- Upper body of a furry black toy tarantula: domed abdomen, smaller front body, head. 100,000 a year.
- Datum: floor under the main shaft, x forward, mm. Seam with the lower shell at z 21, x −144 to 50; 102 wide at the abdomen, 62 at the waist, 92 in front.
- Screw towers for 2.6 x 8 tapping screws: (33.5, 0, 28), (−1.7, ±28, 22), (−47, ±24, 25), (−108, ±33, 39), with sockets 5.4 across, 1.2 deep.
- Eight leg trunnions, 3.6 diameter, 12.4 long: radius 36, z 19.1, bearings ±50, 79, 108, 132°. Their 8 x 8 necks swing up 9°.
- Pedipalp tabs: 7 wide, top z 21.1, bearings ±27°.
- Eye board: top z 40.2, screw (14.5, 0), 1.7 hole (9.5, 0). Eye piece: 9 across, top z 44, at (24, 0), with four 1.8 eyes on a 3.2 square.
- A pulled foot pushes up with 200 N.
- Gearbox top z 38.1; height limit 75.

The body is one sculpted skin with fittings hanging inside, so it is moulded in ABS, 1.5 mm thick, and parts at the seam. Everything inside draws downward.

Seven bosses, 5.2 mm across, enter the towers' sockets and so line up the shells. Pairs of 1.4 mm ribs come down to the seam over each trunnion, 0.1 mm clear of it, and take the leg's upward push. Single ribs hold the pedipalp tabs down.

The neck slots are 8.8 mm wide. Their roofs stop a leg at 10.5 degrees, past the 9 it needs, so normal running never touches them. There the tilted neck meets the outer edge of the 1.5 mm wall, so the 200 N are to be tested.

A ring at z 44 clamps the eye piece on its board, and four 2.05 mm holes let the eyes through. The fur is a flock on top, which also hides sink marks over the ribs.

The part in CadQuery (millimetres):

```python
"""Top shell."""

import math
import cadquery as cq

WALL = 1.5
SEAM = 21  # where the two shells meet
SKIN_DRAFT = 1.5
DRAFT = 0.6
ROOT_R = 0.4  # roots of ribs and bosses
TRUNK = {  # rows: x, half width, top, fullness; ends: depth of the rear and front dome
    "y": 0, "ends": (50, 45),
    "rows": [(-141, 51, 67, 2.2), (-73, 48, 64, 2.2), (-58, 40, 56, 2.2), (-43, 31, 46, 2.2), (-31, 35, 44, 2.2), (-17, 43, 44, 2), (45, 46, 44, 1.9)]}
HEAD = {"y": 0, "ends": (26, 19), "rows": [(-20, 20, 49, 2), (14, 19, 49, 2), (41, 17, 48, 2)]}
HEAD_BLEND = 14
FANG = {"y": 7, "ends": (7, 11), "rows": [(27, 8, 34, 2), (36, 8, 34, 2), (50, 8, 34, 2)]}
SPINNERET = {"y": 13, "ends": (6, 6), "rows": [(-144, 6, 27, 2), (-134, 6, 27, 2), (-122, 6, 27, 2)]}
PIVOT_R, PIVOT_Z = 36, 19.1  # leg pivots
LEGS = (50, 79, 108, 132)  # bearings
PALP_BEARING = 27
PLAY = 0.1
LEAD = 0.3  # lead-in chamfers
NECK_W = 8
NECK_T = 8
SEAT_GAP, SEAT_RIB, SEAT_R = NECK_W + 0.6, 1.4, 32.4  # two ribs carry each trunnion, from this radius out to the wall
LIFT_STOP = 10.5
PEG_D = 4
PEG_R = 37
TAB_W, TAB_T = 7, 4  # the tab that carries the peg
SHELL_SCREW, SMALL_SCREW = (2.6, 8), (2.3, 6)  # tapping screws, diameter and length
SHELL_SCREWS = [(33.5, 0, 28), *((x, hand * y, z) for x, y, z in ((-1.7, 28, 22), (-47, 24, 25), (-108, 33, 39)) for hand in (1, -1))]  # z: where the bosses meet
BOARD_T = 1.2
PEG_HOLE = 1.7
EYES_X, EYE_D, EYE_PITCH, EYE_TOP = 24, 1.8, 3.2, 48.6
EYE_CUP_D, EYE_CUP_Z = 9, 44
EYE_BOARD = (14.5, 0, 39)
EYE_PEG = (-5, 0)


def tan(degrees):
    return math.tan(math.radians(degrees))


def polar(r, degrees):
    return r * math.cos(math.radians(degrees)), r * math.sin(math.radians(degrees))


def pairs(items):
    """Each item with the next one."""
    return list(zip(items, items[1:]))


def running(steps):
    """The distance run before the first step and after each one."""
    run = [0]
    for step in steps:
        run.append(run[-1] + step)
    return run


def passed(run, s):
    """How many of the distances in run lie at or before s."""
    return sum(r <= s for r in run)


def arch(x, y, half, mid, high, fullness, slope):
    """Half of an oval across X, from one end of its widest line to the other; it leans in by slope, for draft."""
    lean = min(slope * high, 0.6 * half)
    turns = [k * math.pi / 200 for k in range(201)]
    rise = [abs(math.sin(t)) ** (2 / fullness) if 0 < k < 200 else 0 for k, t in enumerate(turns)]
    fine = [cq.Vector(x, y + (half - lean * r) * math.copysign(abs(math.cos(t)) ** (2 / fullness), math.cos(t)), mid + high * r) for t, r in zip(turns, rise)]
    run = running((b - a).Length for a, b in pairs(fine))
    spots = [(passed(run, s := run[-1] * k / 12) - 1, s) for k in range(1, 12)]
    points = [fine[0], *(fine[i] + (fine[i + 1] - fine[i]) * ((s - run[i]) / (run[i + 1] - run[i])) for i, s in spots), fine[-1]]
    ways = [cq.Vector(0, -lean, way * high).normalized() * (run[-1] / 12) for way in (1, -1)]
    return cq.Edge.makeSpline(points, tangents=ways, parameters=list(range(13)), scale=False)


def eased(rows, count):
    """Rows at even steps, on curves that pass through the given ones and never overshoot them."""
    steps = [math.dist(a, b) for a, b in pairs(rows)]
    rates = [[(v - u) / h for u, v in zip(a, b)] for (a, b), h in zip(pairs(rows), steps)]
    slopes = [rates[0], *([2 * p * q / (p + q) if p * q > 0 else 0 for p, q in zip(a, b)] for a, b in pairs(rates)), rates[-1]]
    run, out = running(steps), []
    for i in range(count):
        k = min(passed(run, s := run[-1] * i / (count - 1)), len(steps)) - 1
        t, h = (s - run[k]) / steps[k], steps[k]
        out.append(tuple((1 + 2 * t) * (1 - t) ** 2 * a + t * (1 - t) ** 2 * h * p + t * t * (3 - 2 * t) * b + t * t * (t - 1) * h * q
                         for a, b, p, q in zip(rows[k], rows[k + 1], slopes[k], slopes[k + 1])))
    return out


def neighbours(rows):
    return [(rows[max(k - 1, 0)], rows[min(k + 1, len(rows) - 1)]) for k in range(len(rows))]


def leans(rows, draft):
    """The draft of each row (x, half width, ...): more where the outline runs in toward an end."""
    return [tan(draft) * min(math.hypot(1, (b[1] - a[1]) / (b[0] - a[0])), 4) for a, b in neighbours(rows)]


def lobe(form, inset, past, hand=1):
    """The upper half of one part of the body, inset from the skin; it reaches past the seam."""
    mid = SEAM - past
    rows = [(x, half, top - mid, n) for x, half, top, n in form["rows"]]
    rows = [(r[0], *(r[i] - inset * math.hypot(1, (b[i] - a[i]) / (b[0] - a[0])) for i in (1, 2)), r[3]) for r, (a, b) in zip(rows, neighbours(rows))]
    sizes = (0.12, 0.2, 0.3, 0.4, 0.5, 0.6, 0.7, 0.8, 0.87, 0.93, 0.97, 0.99, 1)
    rear, front = ([(x + way * (depth - (depth - inset) * math.sqrt(1 - f * f)), half * f, high * f, n) for f in sizes]
                   for way, depth, (x, half, high, n) in zip((1, -1), form["ends"], (rows[0], rows[-1])))
    rows = eased(rear + rows[1:-1] + front[::-1], 48 if form is TRUNK else 20)
    y = hand * form["y"]
    return cq.Solid.makeLoft([
        cq.Wire.assembleEdges([
            arch(x, y, half, mid, high, n, lean),
            cq.Edge.makeLine(cq.Vector(x, y - half, mid), cq.Vector(x, y + half, mid)),
        ])
        for (x, half, high, n), lean in zip(rows, leans(rows, SKIN_DRAFT))])


def below(z):
    """All that lies below a height."""
    return cq.Solid.makeBox(400, 400, 100, cq.Vector(-250, -200, z - 100))


def trunk(inset=0):
    """Abdomen, carapace, head, fangs and spinnerets as one solid above the seam; with an inset, the room inside."""
    past = 0.5 + inset / 2
    whole = (
        cq.Workplane(obj=lobe(TRUNK, inset, past))
        .union(lobe(HEAD, inset, 2 * past))
        .edges().filter(lambda edge: edge.BoundingBox().zmin > SEAM)
        .fillet(HEAD_BLEND + inset)
    )
    for k, (form, hand) in enumerate(((FANG, 1), (FANG, -1), (SPINNERET, 1), (SPINNERET, -1)), 1):
        whole = whole.union(lobe(form, inset, past + 0.1 * k, hand))
    return whole.cut(below(SEAM - inset / 4)).solids()


BODY, ROOM = trunk(), trunk(WALL)


def pad(xs, ys, root, tip, corner=0, draft=DRAFT):
    """A drafted block from height root to height tip, where it has its sizes."""
    grow = abs(tip - root) * tan(draft)
    profile = cq.Sketch().rect(*(abs(b - a) + 2 * grow for a, b in (xs, ys)))
    if corner:
        profile = profile.vertices().fillet(corner + grow)
    plane = cq.Plane(origin=(sum(xs) / 2, sum(ys) / 2, root), xDir=(1, 0, 0), normal=(0, 0, 1 if tip > root else -1))
    return cq.Workplane(plane).placeSketch(profile).extrude(abs(tip - root), taper=draft).val()


def rooted(base, features, radius):
    """Takes ribs or bosses out of a room and rounds their roots; where they only run out past the seam, they stay square."""
    rest = cq.Workplane(obj=base.val().cut(*features).clean())
    old = [edge for shape in (base.val(), *features) for edge in shape.Edges()]
    roots = cq.Compound.makeCompound(rest.edges().vals()).cut(*old).Edges()
    roots = [edge for edge in roots if max(abs(edge.positionAt(t).z - SEAM) for t in (0, 0.5, 1)) > WALL / 3]
    return rest.newObject(roots).fillet(radius)


def about(middle, width):
    return middle - width / 2, middle + width / 2


def turned(outline, x=0, y=0):
    """A solid of revolution about an upright axis, from points (radius, height)."""
    solid = cq.Workplane("XZ").polyline(outline).close().revolve(360, (0, 0, 0), (0, 1, 0))
    return solid.val().moved(cq.Location((x, y, 0), (0, 0, 1), 37))


def post(x, y, d, root, tip, draft=DRAFT):
    """A drafted round post from height root to height tip, where it has its diameter."""
    return turned([(0, root), (d / 2 + abs(tip - root) * tan(draft), root), (d / 2, tip), (0, tip)], x, y)


def bore(x, y, d, mouth, floor, draft=0):
    """The pin that forms a hole of diameter d, with a lead-in at its mouth."""
    way, r = math.copysign(1, floor - mouth), d / 2
    return turned([(0, mouth), (r + LEAD, mouth), (r, mouth + way * LEAD), (r - abs(floor - mouth) * tan(draft), floor), (0, floor)], x, y)


def pilot(x, y, screw, mouth, floor):
    return bore(x, y, 0.84 * screw[0], mouth, floor, 0.5)


def toward(bearing, shape):
    return shape.moved(cq.Location((0, 0, 0), (0, 0, 1), bearing))


LEG_PLACES = [hand * bearing for hand in (1, -1) for bearing in LEGS]
PALP_PLACES = (PALP_BEARING, -PALP_BEARING)
NECK_Z, TAB_Z = about(PIVOT_Z, NECK_T), about(PIVOT_Z, TAB_T)
RIM_R = (39.5, 52)  # the slots in the shells' rims reach from and to these radii


def radial_rib(bearing, inner, y, root):
    """A rib from the radius inner out to the wall of the shell; it runs past the seam, where it is cut level."""
    return toward(bearing, pad((inner, RIM_R[1]), about(y, SEAT_RIB), root, SEAM - 1, ROOT_R, draft=0.5))


def seat_ribs(inner, root):
    return [radial_rib(bearing, inner, hand * (SEAT_GAP + SEAT_RIB) / 2, root) for bearing in LEG_PLACES for hand in (1, -1)]


EYES = [(EYES_X + i * EYE_PITCH / 2, j * EYE_PITCH / 2) for i in (-1, 1) for j in (-1, 1)]
EYE_BOARD_TOP = EYE_BOARD[2] + BOARD_T


def top_shell_room():
    """All inside and below the top shell, less what hangs there: ribs that close the legs' seats and hold the pedipalps down, screw bosses, the eyes' seat."""
    ex, ey, _ = EYE_BOARD
    ribs = [*seat_ribs(SEAT_R, 46), *(radial_rib(bearing, PEG_R - 2, 0, 46) for bearing in PALP_PLACES)]
    bosses = [*(post(x, y, 2 * SHELL_SCREW[0], z + 22, z) for x, y, z in SHELL_SCREWS),
              post(ex, ey, 2 * SMALL_SCREW[0], 52, EYE_BOARD_TOP), post(ex + EYE_PEG[0], ey, 2.8, 52, EYE_BOARD_TOP),
              post(EYES_X, 0, EYE_CUP_D, 52, EYE_CUP_Z).cut(post(EYES_X, 0, EYE_CUP_D - 2.2, EYE_CUP_Z - 1, 53))]
    return (
        rooted(ROOM, ribs + bosses, ROOT_R)
        .union(below(SEAM))
        .cut(cq.Workplane(obj=post(ex + EYE_PEG[0], ey, PEG_HOLE - 0.2, EYE_BOARD_TOP + 1, EYE_BOARD[2])))
    )


def roof_height(x, y):
    """Height of the top shell's inner face."""
    line = cq.Edge.makeLine(cq.Vector(x, y, 0), cq.Vector(x, y, 100))
    return max(point.Z for point in line.intersect(ROOM.val()).Vertices())


def neck_stop(bearing):
    """Height of the slot's roof in the top shell's rim, on which a leg's neck lands when the leg is forced up."""
    way = cq.Vector(*polar(1, bearing), 0)
    starts = [cq.Vector(*polar(hand * NECK_W / 2, bearing + 90), NECK_Z[1] + 2) for hand in (1, -1)]
    edges = [cq.Edge.makeLine(start, start + way * 200) for start in starts]
    rim = max(point.Center().dot(way) for edge in edges for point in edge.intersect(BODY.val()).Vertices())
    return round(NECK_Z[1] + (rim - PIVOT_R) * tan(LIFT_STOP), 1)


def top_shell_holes():
    """Pilot holes, the slots in which the legs' necks rise, and those over the pedipalps' tabs."""
    ex, ey, _ = EYE_BOARD
    return [*(pilot(x, y, SHELL_SCREW, z, roof_height(x, y) - 0.8) for x, y, z in SHELL_SCREWS),
            pilot(ex, ey, SMALL_SCREW, EYE_BOARD_TOP, roof_height(ex, ey) - 0.4),
            *(toward(bearing, pad(RIM_R, about(0, SEAT_GAP + 0.2), SEAM - 1, neck_stop(bearing), draft=3)) for bearing in LEG_PLACES),
            *(toward(bearing, pad((PEG_R - PEG_D, RIM_R[1]), about(0, TAB_W + 2 * PLAY), SEAM - 1, TAB_Z[1], draft=3)) for bearing in PALP_PLACES)]


def eye_holes():
    return [post(x, y, EYE_D + 0.25, EYE_CUP_Z + 1, EYE_TOP + 1.5) for x, y in EYES]


shell = BODY.cut(top_shell_room())

result = cq.Workplane(obj=shell.val().cut(*top_shell_holes(), *eye_holes()).clean())
```
